A bought swing handle sits in a cut-out of 26.4 × 100.4 mm in each cabinet door. We need the part behind the door that holds it there, 1,500 a year.

Depths are from the door's outer face, heights from the middle of the cut-out. The door skin is 1.2 mm thick. A foam seal under the handle's front plate is 3 mm free and must be squeezed to 2 mm, no more and no less. In that position the handle's body, 26 mm wide, ends 16 mm deep. Its back has two M4 threads, 11 mm deep, on the centreline at 12 mm above and 36 mm below the middle.

The spindle's housing, 20 mm in diameter, stands out of the back 37 mm above the middle. On it a cam turns at 37 mm depth. To either side, 26 mm from the centreline is free.

Allow for a 100 N pull on the handle. The cabinet stands indoors in dry air.

The seal's squeeze should come from a hard stop, not from how tightly the screws are driven. A U-shaped clamp gives one: its base seats on the back of the handle while its two legs stand on the inside of the door.

From the door's inner face to the handle's back is 16 − 1.2 = 14.8 mm. With 1.5 mm of base, the legs make the part 16.3 mm deep overall.

It is laser cut and folded from 1.5 mm DC01, then tumbled and zinc plated. Under a 100 N pull, the base bends between legs 30.5 mm apart: 100 × 30.5 / 4 = 760 N·mm. Should one screw take it all, half the base sees about 74 MPa, still below yield.

The U is 32 mm wide outside. This leaves 1.5 mm on each side of the handle's body and puts the legs on solid sheet, 1.3 mm outside the cut-out.

At 64 mm long and centred on the screws, it stops 7 mm short of the spindle's housing. The 4.5 mm holes give the M4 screws play.

The part in build123d (millimetres):

```python
"""Handle clamp.

z = 0 is the base's outer face, 17.5 mm behind the door's outer face; the legs point along +z, towards the door's skin.
y = 0 is midway between the screws, 12 mm below the middle of the cut-out.
"""

from build123d import *

SKIN = 1.2
PLATE = 1.5
FOAM_SET = 2
HANDLE_BODY = (26, 100, 18)
CLAMP_SCREWS = (-12, 36)  # measured down from the middle of the cut-out
CLAMP_Z = HANDLE_BODY[2] + PLATE  # measured from the back of the handle's front plate


def folded(t, *points, bend=1):
    """Section of sheet that lies to the left of a line; bend is the inside radius in thicknesses."""
    line = [Vector(point) for point in points]
    lefts = [Vector(0, 0, 1).cross(b - a).normalized() for a, b in zip(line, line[1:])]
    other = [p + (m + n) * t / (1 + m.dot(n)) for p, m, n in zip(line, lefts[:1] + lefts, lefts + lefts[-1:])]
    with BuildSketch() as section:
        Polygon(line + other[::-1], align=None)
        for p, q, m, n in zip(line[1:], other[1:], lefts, lefts[1:]):
            for corner, radius in zip((q, p) if m.cross(n).Z > 0 else (p, q), (bend * t, bend * t + t)):
                fillet(section.vertices().sort_by_distance(corner)[0], radius)
    return section.sketch


def bar(section, length, plane=Plane.YZ):
    with BuildPart() as part:
        with BuildSketch(plane):
            add(section)
        extrude(amount=length / 2, both=True)
    return part.part


def channel(w, depth, t, lip=0, bend=1):
    """U section; its lips turn in, or out if negative."""
    half = [(w / 2, 0), (w / 2, depth - t * (lip < 0))]
    half += [(w / 2 - lip, half[1][1])] if lip else []
    return folded(t, *[(-x, y) for x, y in reversed(half)], *half, bend=bend)


with BuildPart() as part:
    add(bar(channel(HANDLE_BODY[0] + 6, CLAMP_Z - FOAM_SET - SKIN, PLATE), 64, Plane.XZ))
    with GridLocations(0, CLAMP_SCREWS[1] - CLAMP_SCREWS[0], 1, 2):
        Hole(2.25)

result = part.part
```
